A portable lab instrument of about 3.5 kg is lifted by one hand from the middle of its top plate. The handle stands on that plate, which is 1.5 mm thick, and is held from inside the case by two M4 × 8 screws with 0.8 mm washers, 96 mm apart from front to rear. It must take 80 N upward at mid-span. The bench bay leaves 80 mm above the plate. Wet hands and methanol drips reach it. We need 60 a year.

A single bent rod needs no joints and no tooling beyond a bender. I take 7 mm 304 rod with a chrome finish. At 80 N the worst moment, with the ends taken as free, is 80 × 96 / 4 = 1,920 N mm. On a section modulus of 33.7 mm³ that is 57 MPa, well below the yield of 304.

The rod's centre line rises 25 mm, which leaves 21.5 mm under the grip and 89 mm between the legs: four bare fingers, closely. Thick gloves don't fit: at some 25 mm a finger they need 100 mm between the legs and at least 25 mm under the grip. The top ends 28.5 mm above the plate. Bends of 10.5 mm radius, 1.5 times the rod, keep the grip long.

Each foot is tapped M4, 7 mm deep. The screw reaches 5.7 mm into it past plate and washer, and 1.5 mm of wall remains round the thread.

The part in build123d (millimetres):

```python
"""Handle."""

from build123d import *

PITCH = {2.5: 0.45, 3: 0.5, 4: 0.7}
RUN_OUT = 3  # pitches of drilled hole beyond a blind thread
HANDLE_D, HANDLE_SPAN, HANDLE_RISE, HANDLE_R, HANDLE_TAP = 7, 96, 25, 10.5, 7
DOWN = (Align.CENTER, Align.CENTER, Align.MAX)


def facing(point, way, across=None):
    """A place at point whose z runs along way."""
    return Plane(point, x_dir=across, z_dir=way).location


def drill(place, d, depth):
    """A flat-ended hole into the face at place, whose z points out of the metal."""
    with Locations(place):
        Cylinder(d / 2, depth, align=DOWN, mode=Mode.SUBTRACT)


def tap(place, size, depth):
    """A blind thread, drawn at its major diameter, with the drilled hole beyond it."""
    drill(place, size - PITCH[size], depth + RUN_OUT * PITCH[size])
    drill(place, size, depth)


half = HANDLE_SPAN / 2
with BuildPart() as part:
    with BuildLine(Plane.YZ):
        FilletPolyline((-half, 0), (-half, HANDLE_RISE), (half, HANDLE_RISE), (half, 0), radius=HANDLE_R)
    with BuildSketch():
        with Locations((0, -half)):
            Circle(HANDLE_D / 2)
    sweep()
    for y in (-half, half):
        tap(facing((0, y, 0), (0, 0, -1)), 4, HANDLE_TAP)

result = part.part
```
